- A hand-worked toy arm turns on an upright shaft driven by a rack. This piece is the shaft's bearing surface close under the gears.
- Shaft: two 3 mm boards crossed at right angles, each 9 mm wide here.
- Three of these pieces, stacked, fill 9 mm of the shaft's length.
- Bearing: a plain 16 mm hole through a 9 mm stack of MDF.
- Motion: 60 degrees each way, slowly, by hand.
- Load: up to 45 N sideways on the three together, from the gear teeth in a hard shove.
- It must turn with the shaft, and go on by hand without glue.
- Dry running, indoors. 90,000 a year.

Slow part-turns under a small load don't call for a moulded or metal bush. Spread over three journals, 45 N on 15.5 x 9 mm is 0.3 MPa, so board can run on board. Each journal is a disc of 3 mm MDF, laser-cut and left uncoated.

The disc is 15.5 mm across, which leaves 0.5 mm in the 16 mm hole. A slightly oval or swollen hole then doesn't bind the shaft.

A cross-shaped slot takes both boards of the shaft, so the disc can't turn on it. Each arm of the cross is 8.9 x 2.9 mm, 0.1 mm under the board both ways, and the disc stays where it is pressed. At the slot's ends at least 3 mm of board is left to the rim.

The model, in CadQuery:

```python
"""Journal."""

import cadquery as cq

T = 3  # bare MDF
GRIP = 0.1  # a slot is this much shorter and narrower than the board that it takes
JOURNAL_D, JOURNAL_PLAY = 16, 0.5
SPINDLE_STEPS = (9, 22, 16)


def spindle_slot(width):
    length, thickness = width - GRIP, T - GRIP
    return (
        cq.Workplane("XY")
        .rect(length, thickness)
        .extrude(T)
        .union(cq.Workplane("XY").rect(thickness, length).extrude(T))
    )


journal = (
    cq.Workplane("XY")
    .circle((JOURNAL_D - JOURNAL_PLAY) / 2)
    .extrude(T)
    .cut(spindle_slot(SPINDLE_STEPS[0]))
)

result = journal
```
